The inner mast of a stacker slides past rollers fixed to the outer mast. Its rails are plain channels, 104 mm deep, with no track on their backs. Two of these pieces on the back of each rail make one.

- The tracks face each other, 80 +0.1 mm apart, centred on the rail, and must be straight along it.
- Roller: 79.2 mm in diameter, running 3 to 31 mm out from the rail's back.
- Load: 13 kN from one roller, anywhere from 570 to 2,035 mm above the rail's lower end.
- Room: the outer mast's flanges stand 55 mm to each side of the rail's middle, and its web 48 mm out from the rail's back.
- Another roller on the rail itself reaches up to 115 mm from its lower end. The rail is 2,174 mm long.
- 1,200 a year.

From the track at 40 mm to the outer flange at 55 mm there are 15 mm. A 12 mm rib fills them but for 3 mm of running clearance. It stands 30 mm out, under nearly the whole roller, and is 2,050 mm long, starting 9 mm above the lower roller.

It is S355 flat bar, sawn to length. The load comes down beside the joint, so the root is bevelled from both faces and welded right through. Even bevels, welded in turn, pull the rail less to one side.

A long weld still bends the rail, and no bar would hold 0.1 mm after it. So the bar starts 3 mm thicker. The rail is straightened, then both tracks are milled in one set-up. That leaves bevels of 4 mm on the track's side and 7 mm on the other, with a 1 mm nose.

CAD program (build123d, mm):

```python
"""Rail rib. 

Drawn as milled: x runs along the rib from one end, y out from the rail's back, and z = 0 is the track, 40 from the rail's middle.
The rib's lower end is 124 above the rail's.

The bar, still 15 thick, is welded through an even K groove, from both sides in turn. The rail is then straightened, and its two tracks
are milled in one set-up to 80 +0.1, parallel to the channel."""

import math
from build123d import *

RAIL_WALL = 12
INNER_Z = (126, 2300)
RIB_WIDE, RIB_Z, RIB_BEVEL, RIB_STOCK = 30, 250, 7, 3  # the stock is milled off the tracks after welding


def side(x):
    """Sketch in y and z; depth runs to the right."""
    return Plane.YZ.offset(x)


def outline(corners):
    """A face through corners (x, y) or (x, y, radius)."""
    points, turns = [Vector(*c[:2]) for c in corners], []
    for k, (corner, p) in enumerate(zip(corners, points)):
        if len(corner) < 3 or not corner[2]:
            turns.append([p])
            continue
        a, b = (points[k - 1] - p).normalized(), (points[(k + 1) % len(points)] - p).normalized()
        half = math.acos(a.dot(b)) / 2
        run = corner[2] / math.tan(half)
        turns.append([p + a * run, p + (a + b).normalized() * corner[2] * (1 / math.sin(half) - 1), p + b * run])
    edges = []
    for turn, following in zip(turns, turns[1:] + turns[:1]):
        if len(turn) == 3:
            edges.append(Edge.make_three_point_arc(*turn))
        if (turn[-1] - following[0]).length > 1e-6:
            edges.append(Edge.make_line(turn[-1], following[0]))
    return Face(Wire(edges))


def pad(plane, corners, depth, mode=Mode.ADD):
    with BuildSketch(plane) as sketch:
        add(outline(corners))
    extrude(sketch.sketch, amount=depth, dir=plane.z_dir, mode=mode)


inner = RIB_BEVEL - RIB_STOCK
with BuildPart() as rib:
    pad(side(0), [(0, inner), (inner, 0), (RIB_WIDE, 0), (RIB_WIDE, RAIL_WALL), (RIB_BEVEL, RAIL_WALL), (0, RAIL_WALL - RIB_BEVEL)], INNER_Z[1] - RIB_Z)

result = rib.part
```
